Background: a robot's wrist stops when two steel horns, the edges of its 1.52 mm hand plates, strike a rubber sleeve on a pillar. Bare rubber would be cut. We need the piece that goes between.

- Rubber sleeve: 9 mm outside, 15 mm long, on a 6.35 mm pillar that has stretched its 6 mm bore.
- The horns hit 6.5 mm to each side of the middle, from above at one end of the travel and from below at the other.
- They must meet a surface 5.55 mm from the pillar's axis.
- The forearm's plates are 18 mm apart, and the piece has to move freely between them.
- Highest load 255 N, shared by the two horns.
- It has to stay in place by itself. Production is 20 a year.

The horns come from two directions, so a plain round tube suits both and can turn without changing the stop. Stainless 303 bar of 11.112 mm has the contact surface at 5.556 mm as bought, and only the bore and ends are machined.

A 9 mm bore leaves a wall of 1.06 mm. The stretched rubber, about 9.25 mm outside, is larger than the bore, so its wall is squeezed from about 1.45 to 1.33 mm, by nearly a tenth, and holds the shell without glue. Chamfers of 0.3 mm at both mouths lead it in.

The shell is 17 mm long. That covers both horns, whose outer faces are 14.6 mm apart, and leaves 0.5 mm to each forearm plate.

Its main job is to spread the load. Under the shell, 255 N acts on 6.35 × 15 mm of rubber at the pillar, about 2.7 MPa. Without it, each 1.52 mm edge would press 127 N into a narrow line.

The model, in build123d:

```python
"""Buffer shell. It squeezes the stretched rubber's wall by nearly a tenth."""

from build123d import *

LEAD_IN = 0.3
POST_EDGE = 0.2
BUFFER_D = 11.112
BUFFER_L = 17
BUFFER_RUBBER = (9, 6, 15)
UP = (Align.CENTER, Align.CENTER, Align.MIN)


def lead_in(at, way, d):
    """The chamfer at the mouth of a bore."""
    return Solid.make_cone(d / 2 + LEAD_IN, d / 2, LEAD_IN, Plane(origin=at, z_dir=way))


def make_tube(outer, inner, length, edge=0):
    with BuildPart() as tube:
        Cylinder(outer / 2, length, align=UP)
        if edge:
            chamfer(tube.edges().filter_by(GeomType.CIRCLE), edge)
        if inner:
            Cylinder(inner / 2, length, align=UP, mode=Mode.SUBTRACT)
    return tube.part


with BuildPart() as shell:
    add(make_tube(BUFFER_D, BUFFER_RUBBER[0], BUFFER_L, POST_EDGE))
    add([lead_in((0, 0, z), (0, 0, way), BUFFER_RUBBER[0]) for z, way in ((0, 1), (BUFFER_L, -1))], mode=Mode.SUBTRACT)

result = shell.part
```
